In a wearable knee drive, this shaft carries the motor's torque into a 6:1 planetary stage. Positions are along its axis, from the front bearing's front face.

- Mesh: three planets of 40 teeth, module 0.5, 20 degrees, on 15 mm centres, with teeth from 5.1 to 11.1. The shaft's gear has 20 teeth.
- Front bearing: 4 x 9 x 4, from 0 to 4, inner ring 5.6 mm outside. It must not be loaded endways as tolerances add up.
- Rear bearing: 8 x 12 x 3.5, from 12.3 to 15.8.
- Rotor hub: aluminium, 14 mm outside, from 17.1 backward. An encoder magnet begins at 24.9.
- Torque: 3.3 N m peak, and about 4.8 N m when the joint runs into its end stop. Speed: 1,500 rpm.
- The rotor must never slip, since the encoder reads its angle.
- 100 a year.

At the end stop's 4.8 N m each mesh carries 4.8 / 0.005 / 3 = 320 N on module 0.5 teeth, so the gear is 16MnCr5, hobbed, case-hardened, and ground on both journals.

Gear and shaft are one piece, 24.9 mm long. The teeth are 7 mm long and overlap the planets' 6 mm by half a millimetre at each end. Behind them the neck is 8.65 mm, just under the 8.75 mm tooth root, so the hob runs out freely. Its step is also the rear bearing's shoulder.

The front shoulder stops 0.2 mm short of the 4 mm bearing, which takes up the stack's tolerances.

The hub is pressed on the 8 mm end. A keyseat 2 mm wide and 1.2 deep backs up the press: if that ever let go, the key would carry up to 4.8 / 0.004 = 1,200 N. The seat runs out of the shaft's end, and a 1 mm cone there lets the hub find the key before the press begins.

The model, in FreeCAD:

```python
"""Sun gear. Its z runs backward along the axis, and the front bearing's front face lies at z = 3.5."""

import FreeCAD as App
import Part
from FreeCAD import Vector
from math import acos, cos, degrees, pi, radians, sin, tan

LEAD_IN = 0.3
FRONT_BEARING_BORE, FRONT_BEARING_WIDTH, FRONT_BEARING_INNER = 4, 4, 5.6  # 684
REAR_BEARING_BORE = 8  # MR128ZZ
FRONT_BEARING_Z = 3.5
REAR_BEARING_Z = 15.8
ROTOR_FLOAT = 0.2  # between the sun's shoulder and the front bearing; it takes up the stack's tolerances
MODULE, PRESSURE_ANGLE, BACKLASH = 0.5, 20, 0.03
SUN_TEETH = 20
CAGE_LENGTH = 7
THRUST_THICK = 0.5
END_FLOAT = 0.1
CARRIER_FLOOR = FRONT_BEARING_Z + FRONT_BEARING_WIDTH
PLANET_Z = CARRIER_FLOOR + THRUST_THICK + END_FLOAT
SUN_END, SUN_LEAD = 28.4, 1  # a cone at its end lets the hub find the key before the press begins
KEY_SIZE = 2
KEY_LENGTH = 8
KEYSEAT_DEPTH = 1.2
KEY_FLOOR, KEY_Z = REAR_BEARING_BORE / 2 - KEYSEAT_DEPTH, SUN_END - KEY_LENGTH / 2


def polar(r, angle):
    return Vector(r * cos(radians(angle)), r * sin(radians(angle)), 0)


def half_section(profile):
    """The face that a round piece is revolved from, given as (radius, z)."""
    points = [Vector(r, 0, z) for r, z in profile]
    return Part.Face(Part.makePolygon(points + points[:1]))


def gear_corners(teeth, tip_r, root_r, thinner):
    """For each involute tooth, three points up one flank and three down the other."""
    pitch_r, pressure = MODULE * teeth / 2, radians(PRESSURE_ANGLE)

    def half_angle(r):
        slope = acos(min(1, pitch_r * cos(pressure) / r))
        return degrees((pi * MODULE / 2 - thinner) / (2 * pitch_r) + tan(pressure) - pressure - tan(slope) + slope)

    radii = (root_r, pitch_r, tip_r)
    flanks = [(r, -half_angle(r)) for r in radii] + [(r, half_angle(r)) for r in reversed(radii)]
    return [[polar(r, 360 * k / teeth + a) for r, a in flanks] for k in range(teeth)]


def gear_outline(corners, z):
    edges = []
    for tooth, following in zip(corners, corners[1:] + corners[:1]):
        edges += [Part.Arc(*tooth[:3]).toShape(), Part.makeLine(tooth[2], tooth[3]),
                  Part.Arc(*tooth[3:]).toShape(), Part.makeLine(tooth[5], following[0])]
    return Part.Face(Part.Wire(edges)).translated(Vector(0, 0, z))


def spur_corners(teeth):
    pitch_r = MODULE * teeth / 2
    return gear_corners(teeth, pitch_r + MODULE, pitch_r - 1.25 * MODULE, BACKLASH)


SUN_NECK_R = MODULE * (SUN_TEETH / 2 - 1.25) - 0.05
SUN_CORE_R = SUN_NECK_R - 0.1  # inside the teeth
SUN_TEETH_Z, SUN_SHOULDER = (PLANET_Z, PLANET_Z + CAGE_LENGTH), CARRIER_FLOOR + ROTOR_FLOAT
SUN_GEAR = [(0, FRONT_BEARING_Z), (FRONT_BEARING_BORE / 2 - LEAD_IN, FRONT_BEARING_Z), (FRONT_BEARING_BORE / 2, FRONT_BEARING_Z + LEAD_IN),
            (FRONT_BEARING_BORE / 2, SUN_SHOULDER), (FRONT_BEARING_INNER / 2 - 0.1, SUN_SHOULDER),
            (FRONT_BEARING_INNER / 2 - 0.1, SUN_TEETH_Z[0]), (SUN_CORE_R, SUN_TEETH_Z[0]), (SUN_CORE_R, SUN_TEETH_Z[1]), (SUN_NECK_R, SUN_TEETH_Z[1]), (SUN_NECK_R, REAR_BEARING_Z),
            (REAR_BEARING_BORE / 2, REAR_BEARING_Z), (REAR_BEARING_BORE / 2, SUN_END - SUN_LEAD), (REAR_BEARING_BORE / 2 - LEAD_IN, SUN_END), (0, SUN_END)]


def key_plan(longer=0):
    """The key's outline on the floor of its seat; the seat runs on out of the sun's end."""
    r = KEY_SIZE / 2
    low, high = KEY_Z - KEY_LENGTH / 2, KEY_Z + KEY_LENGTH / 2 + longer
    a, b = Vector(KEY_FLOOR, -r, low + r), Vector(KEY_FLOOR, r, low + r)
    c, d = Vector(KEY_FLOOR, r, high - r), Vector(KEY_FLOOR, -r, high - r)
    return Part.Face(Part.Wire([
        Part.Arc(a, Vector(KEY_FLOOR, 0, low), b).toShape(), Part.makeLine(b, c),
        Part.Arc(c, Vector(KEY_FLOOR, 0, high), d).toShape(), Part.makeLine(d, a)]))


sun = half_section(SUN_GEAR).revolve(Vector(0, 0, 0), Vector(0, 0, 1), 360)
teeth = gear_outline(spur_corners(SUN_TEETH), SUN_TEETH_Z[0]).extrude(Vector(0, 0, CAGE_LENGTH))
sun = sun.fuse(teeth).removeSplitter()
sun = sun.cut(key_plan(KEY_SIZE).extrude(Vector(KEY_SIZE, 0, 0))).removeSplitter()

result = sun
Part.show(result)
```
